In a servo's gear train, this compound gear turns freely on a fixed 1.5 mm steel pin, takes the drive from an 11-tooth brass pinion (module 0.3, 20 degrees, 4.11 mm over tips) and passes it to a 37-tooth PBT-GF30 wheel (module 0.4, 25 degrees, 15.44 mm over tips), both on one axis 9.2 mm away, with reductions of 4.6 and 4.1. From the deck below, the pin's 3.6 mm boss ends at 0.65 mm, the brass pinion spans 0.1 to 1.7 mm, the driven wheel spans 2.05 to 3.55 mm, and another gear rests above at 4.0 mm. It runs greased at up to 2,850 rpm and carries 0.025 N m at stall; the yearly need is 20,000.

Speed matters more than strength here: 2,850 rpm, but only 0.025 N m. Acetal runs quietly with little friction on brass, on PBT and on the steel pin, and it is moulded to size. The glass in the PBT wears acetal faster than plain PBT would, so the pinion's teeth must stay greased.

The two reductions set 51 teeth for the wheel and 9 for the pinion. The wheel is 1.2 mm thick. The pinion's 25 degree angle and 0.2 module shift keep its 9 teeth from undercut. At stall they carry 0.025 / 0.0018 = 14 N, less about 10% for friction, and their roots are the part's weak point.

A recess 4.2 mm across and 0.4 mm deep fits over the pin's boss, so the gear rides there and its wheel stays off the deck. On top, a 2.6 mm hub, 0.2 mm high, carries the next gear clear of the teeth. The 1.55 mm bore gives a running fit.

Both sets of teeth and the bore lie in one mould half, so they run true. Three gates sit in 0.4 mm wells, where their stubs touch nothing.

The model, in FreeCAD:

```python
"""First gear. z = 0 is the wheel's underside, drawn 0.3 mm above the deck; z points up along the pin."""

import math
import FreeCAD as App
import Part
from FreeCAD import Vector

LIP_DRAFT = 2.0
LEAD_IN = 0.3
DECK_Z = 23.0
PIN_SPAN = 9.2
STAGE_1 = (0.3, 11, 51, 0.35, 20, PIN_SPAN)
STAGE_2 = (0.4, 9, 37, 0.2, 25, PIN_SPAN)  # 25 degrees thickens the pinion's roots and, with the 0.2 shift, keeps them from undercut
BACKLASH, TIP_CLEARANCE = 0.07, 0.25  # taken off the wheels; in modules
HUB_GAP = 0.05
G1_FACE = 1.2
G2_FACE = 1.5
DECK_GAP = 0.3
G1_GAP = 0.55
G2_GAP = 0.45
G1_Z = DECK_Z + DECK_GAP
G2_Z = G1_Z + G1_FACE + G1_GAP
G3_Z = G2_Z + G2_FACE + G2_GAP
G1_H = G3_Z - HUB_GAP - G1_Z
G1_HUB_D, G1_HUB_H, G1_RECESS_D, G1_RECESS_H = 2.6, 0.2, 4.2, 0.4
GATES, GATE_WELL_D, GATE_WELL_H = 3, 1.1, 0.4  # the pin gates are sunk in wells, so their stubs touch nothing
G1_GATE_R = 3.4
GEAR_BORE = 1.55


def circles_at(shape, z, d):
    """The round edges of one diameter at a height."""
    return [e for e in shape.Edges if isinstance(e.Curve, Part.Circle) and abs(e.Curve.Center.z - z) < 1e-4 and abs(2 * e.Curve.Radius - d) < 0.02]


def polar(r, angle):
    return Vector(r * math.cos(angle), r * math.sin(angle), 0)


def involute(angle):
    return math.tan(angle) - angle


def gear_outline(module, teeth, pressure_angle, thickness, tip_r, root_r):
    """Involute teeth, so thick on the pitch circle; each root is one round, tangent to both flanks. One tooth points along +x."""
    alpha, step = math.radians(pressure_angle), 2 * math.pi / teeth
    base_r = module * teeth / 2 * math.cos(alpha)

    def roll(r):
        return math.acos(min(base_r / r, 1))

    def half(r):
        return thickness / (module * teeth) + involute(alpha) - involute(roll(r))

    foot_r = root_r
    for _ in range(30):  # where the round leaves the flank
        gap = step / 2 - half(foot_r)
        foot_r += root_r - foot_r * (math.cos(roll(foot_r)) - math.sin(gap)) / math.cos(gap + roll(foot_r))
    start_r = max(base_r, foot_r)
    radii = [start_r + (tip_r - start_r) * k for k in (0, 0.05, 0.2, 0.4, 0.6, 0.8, 1)]
    edges = []
    for at in (k * step for k in range(teeth)):
        for side in (-1, 1):
            start_tangent, tip_tangent = [polar(1, at + side * (half(r) - roll(r))) for r in (start_r, tip_r)]
            flank = Part.BSplineCurve()
            flank.interpolate(Points=[polar(r, at + side * half(r)) for r in radii], InitialTangent=start_tangent, FinalTangent=tip_tangent)
            edges.append(flank.toShape())
            if start_r > foot_r:
                edges.append(Part.LineSegment(polar(foot_r, at + side * half(start_r)), polar(start_r, at + side * half(start_r))).toShape())
        edges.append(Part.Arc(polar(tip_r, at - half(tip_r)), polar(tip_r, at), polar(tip_r, at + half(tip_r))).toShape())
        edges.append(Part.Arc(polar(foot_r, at + half(start_r)), polar(root_r, at + step / 2), polar(foot_r, at + step - half(start_r))).toShape())
    return Part.Face(Part.Wire(Part.sortEdges(edges)[0]))


def pinion_tip_r(stage):
    return stage[0] * (stage[1] / 2 + stage[3] + 1)


def wheel_tip_r(stage):
    """The teeth work two modules deep."""
    return stage[5] - pinion_tip_r(stage) + 2 * stage[0]


def pinion_tooth(stage):
    return stage[0] * (math.pi / 2 + 2 * stage[3] * math.tan(math.radians(stage[4])))


def pinion_outline(stage):
    module, teeth, _, _, pressure_angle, centres = stage
    return gear_outline(module, teeth, pressure_angle, pinion_tooth(stage), pinion_tip_r(stage), centres - wheel_tip_r(stage) - TIP_CLEARANCE * module)


def wheel_outline(stage):
    """The wheel's teeth fill the pinion's gaps at the centre distance, less the backlash."""
    module, pinion_teeth, teeth, _, pressure_angle, centres = stage
    alpha, across = math.radians(pressure_angle), module * (pinion_teeth + teeth)
    working = math.acos(across / 2 * math.cos(alpha) / centres)
    thickness = math.pi * module - pinion_tooth(stage) + across * (involute(working) - involute(alpha)) - BACKLASH
    return gear_outline(module, teeth, pressure_angle, thickness, wheel_tip_r(stage), centres - pinion_tip_r(stage) - TIP_CLEARANCE * module)


def drafted_well(d, h, centre):
    """A round pocket cutter, narrowing upwards by the draft."""
    return Part.makeCone(d / 2, d / 2 - h * math.tan(math.radians(LIP_DRAFT)), h, centre)


wheel = wheel_outline(STAGE_1).extrude(Vector(0, 0, G1_FACE))
pinion = pinion_outline(STAGE_2).translated(Vector(0, 0, G1_FACE)).extrude(Vector(0, 0, G1_H - G1_HUB_H - G1_FACE))
# the third gear stands on this hub, clear of the teeth
hub = Part.makeCylinder(G1_HUB_D / 2, G1_HUB_H, Vector(0, 0, G1_H - G1_HUB_H))
gear = wheel.fuse(pinion).fuse(hub).removeSplitter()

# recess over the pin's boss
gear = gear.cut(drafted_well(G1_RECESS_D, G1_RECESS_H, Vector(0, 0, 0)))
# gate wells
for k in range(GATES):
    gear = gear.cut(drafted_well(GATE_WELL_D, GATE_WELL_H, polar(G1_GATE_R, 2 * math.pi * k / GATES)))
gear = gear.cut(Part.makeCylinder(GEAR_BORE / 2, G1_H + 2, Vector(0, 0, -1)))
gear = gear.makeChamfer(LEAD_IN / 2, circles_at(gear, G1_RECESS_H, GEAR_BORE))

result = gear
Part.show(result)
```
